Please design the lower half of a toy gearbox, with the wings by which other pieces hold it. Datum: shaft axis at the nose, x to the tail; seam at z = 0. The gearbox is 34 mm long.

- **Wings:** centred at x = 17, 46 mm across. Either one slides into a channel 12.1 mm wide and 2.2 mm high, open below but for a hook along each side, 9.5 mm apart. A pip 0.35 mm high in its roof meets the wing 10 mm from the tip, at x = 19.5.
- **Supports from below:** 2.6 mm pins up to 4.5 mm long at x = 21, z = -7.3; 4 mm long at x = 17, y = ±19.4, z = -5.1.
- **Upper half:** springy 1.5 mm holes at (8, ±6.6), 1.1 mm at (31.2, ±3.4).
- **Contact springs:** two, 4 mm across and 9 mm long, lie on the seam from x = 20 at y = ±6.1, in pods of the upper half that are open below. Wires reach them at x = 23.6 to 25.5, also from below.
- **Shaft:** 1.5 mm. Its gear hub, 3.2 mm across and 3.4 mm long, is centred at x = 7.1 and takes 25 N endwise when a wheel is pulled off.

As a car's axle carrier the wing passes 13 N from the shaft to a channel mouth 11.7 mm away. 300,000 a year.

Bending at the channel's mouth sizes the wing: 13 N x 11.7 mm = 152 N·mm. With 1.9 mm of ABS, 12 mm wide, the section modulus is 7.2 mm³ and the stress 21 MPa, about half of yield. The wing keeps that thickness out to a cross rib at y = 15.2. Beyond it the wing is a hollow 1.15 mm skin with a rim.

- **Latch:** a dimple 0.3 mm deep in each wing takes the pip.
- **Shaft thrust:** a rib stands 0.15 mm from each end of the gear hub. A web ties the front one to the nose, and two gussets back the rear one.
- **Pin sockets:** 2.5 mm bores, slit twice so that they spring. The middle one stands free in a ring groove 0.8 mm wide; joined to the body it could not open.
- **Closing pins:** 1.6 and 1.2 mm, thinner and chamfered at their ends to find their holes.

It is injection moulded, with the parting stepped round the wings. The wing's rim is 1.2 mm thick along the sides, where the hooks hold it, but 0.8 mm at the tip, which leaves 0.5 mm for the steel between rim and socket. With 1.2 mm there too, only 0.1 mm would part them, and a steel edge that thin and 1 mm high would soon break.

The part in CadQuery (millimetres):

```python
"""Wing shell."""

import math
import cadquery as cq

SPLIT_TIGHT, SPLIT = 0.1, 0.7  # push fits are slit, and spring open by this much on the diameter; the slit's width
PILOT = 0.1
DRAFT = 0.7
WALL = 1.15
LEAD_IN = 0.3
PIN = 2.6  # pins of the supports from below
DOWEL = 1.6  # pins between two shells
WIRE_D = 1.5  # steel wire of shaft and axle
SEAT_D = WIRE_D + 0.1
DETENT_D = 2.6
DIMPLE_H = 0.3
DETENT_FLANK = 30
EGG = [  # x, half width, height above the shaft, depth below it
    (0, 4.4, 4.4, 4.0), (1.5, 6.2, 6.0, 4.9), (4, 8.1, 7.8, 5.8), (8, 9.5, 9.2, 6.5), (13, 10, 9.8, 6.7),
    (18, 10, 9.8, 6.6), (23, 9.5, 9.4, 6.1), (26.5, 7.9, 8.1, 5.4), (30, 6.1, 6.4, 4.5), (34, 4.0, 4.0, 3.2)]
EGG_L = EGG[-1][0]
WING_X, CHORD, SPAN, WING_T, WING_R = 17, 12, 46, 2.2, 4.8
WING_SOCKET_Y, WING_SOCKET_Z, BELLY_X, BELLY_Z, SOCKET_D = 19.4, -5.1, 21, -7.3, 4.6
WING_ROOT_T, WING_RIB_Y, DIMPLE_X, DIMPLE_Y = 1.9, 15.2, 19.5, 13  # the wing is thick from the body out to a cross rib
WELL, WELL_Z = 0.8, -2.4  # the belly socket stands free in a ring groove, so that it can spring
SPRING_D = 4
SPRING_L = 9
POD_X, POD_Y, POD_SLOT, SLOT_Y = 20, 6.1, (23.6, 25.5), 4.3
SHELL_PINS = [(8, 6.6, DOWEL), (31.2, 3.4, 1.2)]  # x, y, diameter
GEAR_X = 7.1
HUB_L = 3.4
TOE_L = 4
SIDES = (-1, 1)
SLOPE = math.tan(math.radians(DRAFT))


def slab(x0, x1, y0, y1, z, height, radius=0):
    """A straight block on a level rectangle, by its edges; a negative height runs down."""
    block = (
        cq.Workplane("XY", origin=((x0 + x1) / 2, (y0 + y1) / 2, z))
        .rect(abs(x1 - x0), abs(y1 - y0))
        .extrude(height)
    )
    return block.edges("|Z").fillet(radius) if radius else block


def rib(x0, x1, y0, y1, z, height, slope=-SLOPE):
    """A drafted block on a level rectangle at z; it narrows away from z, or widens with a negative slope."""
    length, width, inset = abs(x1 - x0), abs(y1 - y0), 2 * abs(height) * slope
    return (
        cq.Workplane("XY", origin=((x0 + x1) / 2, (y0 + y1) / 2, z))
        .rect(length, width)
        .workplane(offset=height)
        .rect(length - inset, width - inset)
        .loft(ruled=True)
    )


def post(x, y, z, diameter, height, slope=-SLOPE):
    """A drafted round post from z; it narrows away from z, or widens with a negative slope."""
    return (
        cq.Workplane("XY", origin=(x, y, z))
        .circle(diameter / 2)
        .workplane(offset=height)
        .circle(diameter / 2 - abs(height) * slope)
        .loft(ruled=True)
    )


def turned(x, y, z, *corners):
    """A profile of radii and heights, revolved about the upright axis through its origin."""
    return (
        cq.Workplane("XZ", origin=(x, y, z))
        .polyline(corners)
        .close()
        .revolve(360, (0, 0, 0), (0, 1, 0))
    )


def split_socket(x, y, z, pin, depth, split, reach):
    """A push-fit socket, up from its mouth at z, that springs round its pin: its boss is slit to both sides along x, as deep as split and out to the radius reach."""
    r = (pin - SPLIT_TIGHT) / 2
    bore = turned(x, y, z, (0, 0), (r + LEAD_IN * 0.7, 0), (r, LEAD_IN), (r, depth), (0, depth))
    return bore.union(rib(x - reach, x + reach, y - SPLIT / 2, y + SPLIT / 2, z, split, SLOPE))


def peg(x, y, z, diameter, length, land):
    """A round pin from its root at z. Beyond a land it thins to a pilot. Its end is chamfered."""
    r = diameter / 2
    tip = r - PILOT
    return turned(
        x, y, z,
        (0, 0), (r, 0), (r, land), (tip, land + 0.4),
        (tip, length - LEAD_IN), (tip - LEAD_IN * 0.8, length), (0, length),
    )


def pip(x, y, z, height):
    """A low cone that hangs from z: a detent or, cut from a face, its dimple."""
    r = DETENT_D / 2
    return turned(x, y, z, (0, 0), (r, 0), (r - height / math.tan(math.radians(DETENT_FLANK)), -height), (0, -height))


def egg(wall=0.0):
    """The lower half of the gearbox's body or, with a wall, the room in it."""
    sections = []
    for k, row in enumerate(EGG):
        x = row[0] + 0.1 * ((k == len(EGG) - 1) - (k == 0))
        before, after = EGG[max(k - 1, 0)], EGG[min(k + 1, len(EGG) - 1)]
        wide, high = (row[i] - wall * math.hypot(1, (after[i] - before[i]) / (after[0] - before[0])) for i in (1, 3))
        section = (
            cq.Workplane("YZ", origin=(x, 0, 0))
            .moveTo(-wide, 0)
            .ellipseArc(wide, high, 180, 270)
            .ellipseArc(wide, high, 270, 360)
            .close()
        )
        sections.append(section.val())
    lean = SLOPE * SPAN / 4
    ends = [(wall, 0), (wall + lean, -SPAN / 4), (EGG_L - wall - lean, -SPAN / 4), (EGG_L - wall, 0), (EGG_L / 2, 1)]
    return cq.Workplane(obj=cq.Solid.makeLoft(sections)).intersect(
        cq.Workplane("XZ").polyline(ends).close().extrude(SPAN, both=True)
    )


x0, x1, pod_end = WING_X - CHORD / 2, WING_X + CHORD / 2, POD_X + SPRING_L + WALL

room = egg(WALL)
# thrust ribs beside the gear: a web ties the front one to the nose, and two gussets back the rear one
front, rear = GEAR_X - HUB_L / 2 - 0.15 - WALL, GEAR_X + HUB_L / 2 + 0.15
for x, half in ((front, 2), (rear, 3.2)):
    room = room.cut(rib(x, x + WALL, -half, half, 0, -8))
room = room.cut(rib(0, front + WALL / 2, -WALL / 2, WALL / 2, -1.1, -7))
gusset_side = (
    cq.Workplane("XZ")
    .polyline([(rear, 0.5), (rear + 5.8, -5.8), (rear + 5.8, -9), (rear, -9)])
    .close()
    .extrude(CHORD, both=True)
)
for side in SIDES:
    room = room.cut(rib(rear + WALL / 2, rear + 6, side * 2.15, side * 3.1, 0, -8).intersect(gusset_side))
# the belly socket's well, and ribs that carry the springs
room = room.cut(post(BELLY_X, 0, WELL_Z + WALL, SOCKET_D + 2 * WELL + 1.9, -7))
for side in SIDES:
    room = room.cut(rib(BELLY_X - WALL / 2, BELLY_X + WALL / 2, side * 2.4, side * 11, 0, -8))
    room = room.cut(rib(POD_SLOT[1] + 0.2, POD_SLOT[1] + 0.2 + WALL, side * 1.5, side * 11, 0, -8))
    for x, y, d in SHELL_PINS:
        room = room.cut(post(x, side * y, 0, d + 1, -8))

wings = slab(x0, x1, -SPAN / 2, SPAN / 2, 0, -WING_T, WING_R).faces(">Z").edges().fillet(0.7)
# the rim is thinner at the tips, to leave the mould 0.5 mm of steel beside the sockets
wings = wings.cut(slab(x0 + 1.2, x1 - 1.2, 0.8 - SPAN / 2, SPAN / 2 - 0.8, -WALL, -WING_T, WING_R - 1.2))
wings = wings.union(slab(x0 + 1, x1 - 1, -WING_RIB_Y, WING_RIB_Y, -1, 1 - WING_ROOT_T))
for side in SIDES:
    wings = wings.union(slab(x0 + 1, x1 - 1, side * WING_RIB_Y, side * (WING_RIB_Y + 1), -1, 1 - WING_T))
    wings = wings.cut(pip(DIMPLE_X, side * DIMPLE_Y, 0, DIMPLE_H))
for side in SIDES:
    wings = wings.union(post(WING_X, side * WING_SOCKET_Y, -WALL, SOCKET_D, WING_SOCKET_Z + WALL, SLOPE))
    wings = wings.cut(
        split_socket(WING_X, side * WING_SOCKET_Y, WING_SOCKET_Z, PIN, TOE_L + 0.1, TOE_L - 0.2, SOCKET_D / 2 + 0.3)
    )

pod_y = POD_Y + SPRING_D / 2 + WALL
shell = (
    egg()
    .union(wings)
    .union(slab(POD_SLOT[0] + 0.5, pod_end, -pod_y, pod_y, 0, -1.5, 1))
    .cut(room)
    .cut(post(BELLY_X, 0, WELL_Z, SOCKET_D + 2 * WELL, BELLY_Z))
    .union(post(BELLY_X, 0, WELL_Z, SOCKET_D, BELLY_Z - WELL_Z, SLOPE))
    .cut(split_socket(BELLY_X, 0, BELLY_Z, PIN, 6.5, WELL_Z - BELLY_Z - 0.8, SOCKET_D / 2 + 0.3))
    .cut(slab(10.8, 14.2, -2, 2, -3, -6))
)
for side in SIDES:
    shell = shell.cut(rib(*POD_SLOT, side * (SLOT_Y + 1), side * 12, 1, -9))
    for x, y, d in SHELL_PINS:
        shell = shell.union(peg(x, side * y, 0, d, d + 0.9, d / 2 + LEAD_IN))
shell = shell.cut(cq.Workplane("YZ").circle(SEAT_D / 2).extrude(EGG_L))
shell = shell.cut(cq.Workplane("YZ", origin=(2, 0, 0)).circle((SEAT_D + 0.3) / 2).extrude(10))

result = shell
```
